When a model car's wheel is knocked, its steering arm must turn at least 40° on this hub, rising against a spring, and return by itself; the hub must hold 0.063 N m without yielding and give way below 0.132 N m. It sits on a 20-tooth spline, 4.8 over 4.4 mm, 2.3 mm long from the hub's foot (z 0), with an M2.5 screw through it. The greased acetal arm around it has an 8.3 mm cup, roofed at z 3.05, a 4.2 mm bore above that, and three V ridges 120° apart, outward from radius 3.1, 5° wide at their tips at z 0.5 and 16° above; its spring presses with 16 N plus 12.3 N per mm of lift, under a cap that must stop at z 10.2, in damp air, 30,000 a year.

Holding firmly, yielding evenly and returning are all set by the shape of three V notches. The spring's force more than doubles over the 1.65 mm lift, so the flanks flatten from 43 to 22 degrees at 3.6 mm radius. With friction of 0.1 to 0.2, that gives an estimated 0.07 to 0.09 N m at the start and at most 0.11 at the end. Even 22 degrees is steeper than the friction angle of 11, so the arm can slide back; how briskly it does so against the steering's drag is to be tested. Upright walls at 54 degrees from each notch's middle meet the ridges after 46 degrees.

Nylon runs well on the acetal arm but swells by up to 2 per cent in damp. On 8.1 mm that is 0.16 mm, inside the cup's 0.2 mm of play, and the 4.1 mm post has 0.1 mm.

The post rises to z 10.2, so the cap stops on it and the spring's preload does not depend on how hard the screw is tightened. The hub is moulded in one piece, parted at its foot.

The part in FreeCAD (millimetres):

```python
"""Saver hub."""

import math
import FreeCAD as App
import Part
from FreeCAD import Vector

DRAFT = 0.6
LEAD_IN = 0.2
WELL_D, WELL_DEPTH = 1.2, 0.2  # wells that keep the gate marks below the faces
SPLINE_D, SPLINE_ROOT_D, SPLINE_TEETH, SPLINE_L, SPLINE_PLAY = 4.8, 4.4, 20, 2.3, 0.04
Z_SAVER = 23.2
SAVER_H = 6.5
HUB_D = 8.1
HUB_H = 2.9
Z_HUB = 23.0
POST_D = 4.1
POST_BORE = 2.6
CAM_R, CAM_TIP, CAM_LIFT, CAM_YIELD = 3.0, 0.5, 1.65, 46  # inner radius, height of the ridges' tips, lift, angle
RIDGES, RIDGE_TIP, RIDGE_HALF = 3, 2.5, 8  # count and half angles
SPRING_FREE = 7.7
ARM_POCKET, CAP_POCKET = 2.9, 0.4  # seats of the spring
Z_CAP = 32.8
Z_ARM_TOP = Z_SAVER + SAVER_H
Z_SPRING = Z_ARM_TOP - ARM_POCKET
SPRING_FITTED = Z_CAP + CAP_POCKET - Z_SPRING
HUB_WELL = (-(HUB_D + SPLINE_D) / 4, 0)  # between two notches
UP = Vector(0, 0, 1)


def polar(radius, degrees):
    return radius * math.cos(math.radians(degrees)), radius * math.sin(math.radians(degrees))


def lean(height):
    """How far a drafted wall moves in over that height."""
    return height * math.tan(math.radians(DRAFT))


def gate_well(x, y):
    """The well round a pin gate in the face z = 0."""
    return Part.makeCone(WELL_D / 2, WELL_D / 2 - WELL_DEPTH, WELL_DEPTH, Vector(x, y, 0))


def spline_outline(z, play=0.0):
    step = 360 / SPLINE_TEETH
    tooth = [(SPLINE_ROOT_D, -0.42), (SPLINE_D, -0.1), (SPLINE_D, 0.1), (SPLINE_ROOT_D, 0.42)]
    points = [Vector(*polar((d + play) / 2, (k + share) * step), z) for k in range(SPLINE_TEETH) for d, share in tooth]
    return Part.Face(Part.makePolygon(points + points[:1]))


def cam_rise(turn):
    """The arm's lift at that angle. The flanks flatten as the spring's force grows, so that the saver's torque stays level."""
    squeeze = SPRING_FREE - SPRING_FITTED
    return math.sqrt(squeeze**2 + CAM_LIFT * (2 * squeeze + CAM_LIFT) * turn / CAM_YIELD) - squeeze


def cam_lobes(foot, first_half, last_half, top, inner, outer):
    """Three V lobes over the hub's foot, with helical flanks between those half angles, and upright sides from there to top.
    They reach out beyond the outer radius."""
    def height(half):
        return foot + CAM_TIP + cam_rise(half - RIDGE_TIP)

    def fan(half):
        corners = (inner / 2, -half), (2 * outer, -half), (2 * outer, half), (inner / 2, half)
        points = [Vector(*polar(r, a), height(half)) for r, a in corners]
        return Part.makePolygon(points + points[:1])

    fans = [fan(first_half + (last_half - first_half) * k / 6) for k in range(7)]
    lobe = Part.makeLoft(fans, True, False, False, 8)
    lobe = lobe.fuse(Part.Face(fan(last_half)).extrude(UP * (top - height(last_half))))
    # the core's seam lies opposite the lobe
    core = Part.makeCylinder(inner, top).rotated(Vector(), UP, 180)
    lobe = lobe.cut(core)
    return [lobe.rotated(Vector(), UP, k * 360 / RIDGES) for k in range(RIDGES)]


post_top = Z_CAP + CAP_POCKET - Z_HUB
hub = Part.makeCone(HUB_D / 2, HUB_D / 2 - lean(HUB_H), HUB_H)
post = Part.makeCone(POST_D / 2, POST_D / 2 - lean(post_top - HUB_H), post_top - HUB_H, Vector(0, 0, HUB_H))
hub = hub.fuse(post)
hub = hub.makeChamfer(LEAD_IN, [e for e in hub.Edges if e.CenterOfMass.z > post_top - 0.01])
# V notches; their upright ends stop the yield beyond the steering's full lock
for lobe in cam_lobes(0, RIDGE_TIP / 2, RIDGE_HALF + CAM_YIELD, HUB_H, CAM_R, HUB_D / 2 + 0.5):
    hub = hub.cut(lobe)
hub = hub.cut(spline_outline(0, SPLINE_PLAY).extrude(UP * SPLINE_L))
hub = hub.cut(Part.makeCone(SPLINE_D / 2 + 0.1, SPLINE_ROOT_D / 2 - 0.1, 0.4))
hub = hub.cut(Part.makeCylinder(POST_BORE / 2, post_top))
hub = hub.cut(gate_well(*HUB_WELL))

result = hub
Part.show(result)
```
